Each flank of a vacuum pump's housing needs a cover that also guides cooling air along it, from a fan at one end to fins at the other. The datum is a tapped M5 hole halfway along the 70 mm long housing, measured inward from the pump's outer side face. The hole's seat, 16 mm wide, lies 11 mm in, and the housing's flank 9 mm in. Ledges 2.3 mm in run along the housing from 86 mm above the hole and from 78 mm below it. The pump's top is 108 mm above the hole, with a 10 mm corner radius, and a step 4 mm high, 10 mm inboard, ends the cover there. The base lies 100 mm below. One screw must hold it, and 6,000 are made a year.

Air needs the space between cover and flank, so the panel is a thin shell: PA6, injection moulded, 2 mm thick and 69.4 mm long. That leaves at least 6 mm of channel and 0.3 mm of play at each end. The top curls inward with the pump's 10 mm radius and stops 0.3 mm short of the step.

One countersunk M5 screw holds it. An 11 mm boss, 9 mm long, reaches the seat, so tightening does not bow the shell into the channel. Between the ledges the wall is 0.6 mm thicker. Four ribs, 6.5 mm high and 60 mm long, run with the air and stop 0.5 mm off the flank. The panel is the same from end to end, so one mould serves both sides of the pump.

The model, in CadQuery:

```python
"""Side panel. Its origin is the screw's place on the outer face, z outward."""

import math

import cadquery as cq

AXIS = 110  # shaft over the floor
BODY_W = 150
CORNER_R = 10
TOP = 116
DRAFT = 1.5
BASE_TOP = 18
BOTTOM = BASE_TOP - AXIS
HOUSING_L = 70
PANEL_SCREW, PANEL_SEAT, PANEL_T, PANEL_GAP = (0, 8, HOUSING_L / 2), 64, 2, 0.3

top, bottom = TOP - PANEL_SCREW[1], BOTTOM + 0.5 - PANEL_SCREW[1]

# The bent sheet's section: both arcs share a centre and end PANEL_GAP above it
bend_y, bend_z = top - CORNER_R, -CORNER_R
inner_r = CORNER_R - PANEL_T
lip_z = bend_z + PANEL_GAP
diagonal = math.sqrt(0.5)

panel = (
    cq.Workplane("YZ")
    .moveTo(bottom, 0)
    .lineTo(bend_y, 0)
    .threePointArc(
        (bend_y + CORNER_R * diagonal, bend_z + CORNER_R * diagonal),
        (bend_y + math.sqrt(CORNER_R**2 - PANEL_GAP**2), lip_z),
    )
    .lineTo(bend_y + math.sqrt(inner_r**2 - PANEL_GAP**2), lip_z)
    .threePointArc(
        (bend_y + inner_r * diagonal, bend_z + inner_r * diagonal),
        (bend_y, -PANEL_T),
    )
    .lineTo(bottom, -PANEL_T)
    .close()
    .extrude(HOUSING_L / 2 - PANEL_GAP, both=True)
)

inside = cq.Plane(origin=(0, 0, -PANEL_T), xDir=(1, 0, 0), normal=(0, 0, -1))

# thicker between the housing's ledges
thickening = (
    cq.Workplane(inside)
    .placeSketch(cq.Sketch().rect(66, 136).vertices().fillet(3))
    .extrude(0.6, taper=30)
)
boss = cq.Workplane(inside).circle(11 / 2).extrude(BODY_W / 2 - PANEL_SEAT - PANEL_T, taper=DRAFT)

panel = panel.union(thickening).union(boss)

# ribs that lead the air
rib = cq.Sketch().rect(60, 1.3).vertices().fillet(0.5)
for y in (-72, -30, 30, 72):
    panel = panel.union(
        cq.Workplane(inside)
        .placeSketch(rib.moved(cq.Location(cq.Vector(0, y, 0))))
        .extrude(6.5, taper=1)
    )

result = panel.faces(">Z").workplane(origin=(0, 0, 0)).cskHole(5.5, 11.2, 90)
```
